- Houses the upright swivel of a caster on a site cart and joins it to the arm.
- Two 6003 bearings (17 × 35 × 10 mm) sit in it, their outer faces 115 mm apart. Datum: the lower of these faces.
- A 22 mm spacer tube stands between the bearings' inner rings and must turn freely.
- The arm's beam, a 30 mm square tube, meets the side with its axis 54 mm above the datum. Its end can be coped to any round.
- Worst load, on a 30 mm step: 200 N·m of bending at the lower end, and up to 2.9 kN on a bearing.
- The swivel turns without end, in rain and grit.
- Yearly need: 100.

A round housing suits both the bearings and a coped weld. I turn it from thick S355 tube, 40 mm outside and 115 mm long.

Each end has a seat 10 mm deep, so the bearings finish flush. Between them the bore narrows to 32 mm. That leaves a shoulder 1.5 mm high for each outer ring, 5 mm of air round the spacer, and a 4 mm wall where the beam is welded. The full 200 N·m on that section gives 200,000 / 3,710 = 54 MPa.

The beam covers the length from 39 to 69 mm, well away from both seats. Welding will still pull the tube out of round, and the wall at the seats is only 2.5 mm. So the seats are bored to their final 34.98 mm after the arm is welded, which also brings the two into line.

The part in FreeCAD (millimetres):

```python
"""Swivel head."""

import FreeCAD as App
import Part
from FreeCAD import Vector

LEAD_IN = 0.5
TIGHT = 0.01
BEARINGS = {"608": (8, 22, 7), "6003": (17, 35, 10)}
HEAD_L = 115
HEAD_D = 40


def half_section(points):
    wire = Part.makePolygon([Vector(r, 0, z) for r, z in points + points[:1]])
    return Part.Face(wire)


def seat_d(size):
    """The N7 bore for a bearing's outer ring."""
    return BEARINGS[size][1] - 2 * TIGHT


SEAT_W = BEARINGS["6003"][2]

head_r = HEAD_D / 2
seat_r = seat_d("6003") / 2
bore_r = 32 / 2

head = half_section([
    # outside, upwards
    (head_r - LEAD_IN, 0),
    (head_r, LEAD_IN),
    (head_r, HEAD_L - LEAD_IN),
    (head_r - LEAD_IN, HEAD_L),
    # upper bearing seat
    (seat_r + LEAD_IN, HEAD_L),
    (seat_r, HEAD_L - LEAD_IN),
    (seat_r, HEAD_L - SEAT_W),
    # bore between the seats
    (bore_r + LEAD_IN, HEAD_L - SEAT_W),
    (bore_r, HEAD_L - SEAT_W - LEAD_IN),
    (bore_r, SEAT_W + LEAD_IN),
    (bore_r + LEAD_IN, SEAT_W),
    # lower bearing seat
    (seat_r, SEAT_W),
    (seat_r, LEAD_IN),
    (seat_r + LEAD_IN, 0),
]).revolve(Vector(0, 0, 0), Vector(0, 0, 1), 360)

result = head
Part.show(result)
```
